This part ties together the top of a stacker's moving mast. Two lift rams push it up, and two chain sheaves hang under it. Build 300 a year.

Datum: the mast's centre plane, and the plane through both ram axes.
- Rams: 379 mm each side, pushing up 13.5 kN each through 30 mm spherical washers with M10 screws in 14 mm sleeves. They need 3 mm of float all round.
- Mast rails below, welded on: from 263 to 307 mm each side, and from 33 mm ahead of the datum to 73 mm behind it.
- Sheaves: lugs welded below, centred 225 mm each side and 46 mm ahead, pulling down 13 kN each.
- Height sensor's wire: an M6 end, 12 mm long, from below, 140 mm left as seen from the front of the truck, and 120 mm ahead.

The fork carriage passes 82 mm behind the datum, a post stands 200 mm ahead, and the truck's flanks are 420 mm from the centre.

Rams outside and sheaves inside make this a beam. Each pair of forces is 154 mm apart, so the middle carries 13 kN × 154 mm = 2.0 kN m, even with no help from the rails.

I use one S355 plate, 30 mm thick, plasma-cut and drilled. Rails and sheave lugs weld to its flat underside. Across the middle it is a bar 80 mm wide: 2.0 kN m over 12,000 mm³ is 167 MPa. At both ends it widens into wings that cover rails, lugs and ram seats, 808 mm over all. Cutting away the rear between the wings saves about 13 kg that the rams would lift every time.

The rear edge stops 73 mm behind the datum, level with the rails and 9 mm clear of the carriage. The ram holes are 20 mm wide round the 14 mm sleeves, which gives the 3 mm of float. The wire's M6 thread is blind, 15 mm deep.

The model, in CadQuery:

```python
"""Cross head. x = 0 is the mast's centre plane, +x to the right as seen from the front; y runs to the rear, with the ram axes at y = 410; z = 0 is the underside."""

import cadquery as cq

BOTH = (-1, 1)


def paired(*points):
    return [(s * x, y) for x, y in points for s in BOTH]


RAIL_TRACK = 78
RAIL_WALL = 14
RAIL_DEPTH = RAIL_TRACK + 2 * RAIL_WALL
OUTER_X = 354
MAST_FRONT = 373
TRACK_Y = MAST_FRONT + RAIL_DEPTH / 2
INNER_Y = TRACK_Y + 4
HEAD_T, HEAD_HALF, HEAD_FRONT, HEAD_KNEE, HEAD_BAR, HEAD_WING = 30, 404, 247, 325, 80, 190
RAM_X = 379
RAM_Y = 410
ROD_HOLE = 20
BLIND_TAP = (15, 18)  # depth of thread and of its drill
WIRE_AT = (-140, 290)


def pegs(d, points, height):
    return cq.Workplane("XY").pushPoints(points).circle(d / 2).extrude(height)


def plate(points, thickness):
    """A polygonal plate; a third number rounds that corner."""
    body = cq.Workplane("XY").polyline([p[:2] for p in points]).close().extrude(thickness)
    for x, y, r in (p for p in points if len(p) > 2):
        body = body.edges(cq.selectors.NearestToPointSelector((x, y, thickness / 2))).fillet(r)
    return body


def symmetric(half):
    """The outline whose right half is given."""
    return [*half, *[(-p[0], *p[1:]) for p in half[::-1]]]


rear, bar = INNER_Y + RAIL_DEPTH / 2, HEAD_FRONT + HEAD_BAR
half = [
    (OUTER_X - 20, HEAD_FRONT, 60),
    (HEAD_HALF, HEAD_KNEE, 60),
    (HEAD_HALF, RAM_Y + 28, 25),
    (OUTER_X - 20, rear),
    (HEAD_WING, rear, 10),
    (HEAD_WING - 20, bar + 30, 20),
    (HEAD_WING - 50, bar, 30),
]

result = (
    plate(symmetric(half), HEAD_T)
    .cut(pegs(ROD_HOLE, paired((RAM_X, RAM_Y)), HEAD_T))
    .cut(pegs(6, [WIRE_AT], BLIND_TAP[0]))
    .cut(pegs(5, [WIRE_AT], BLIND_TAP[1]))
)
```
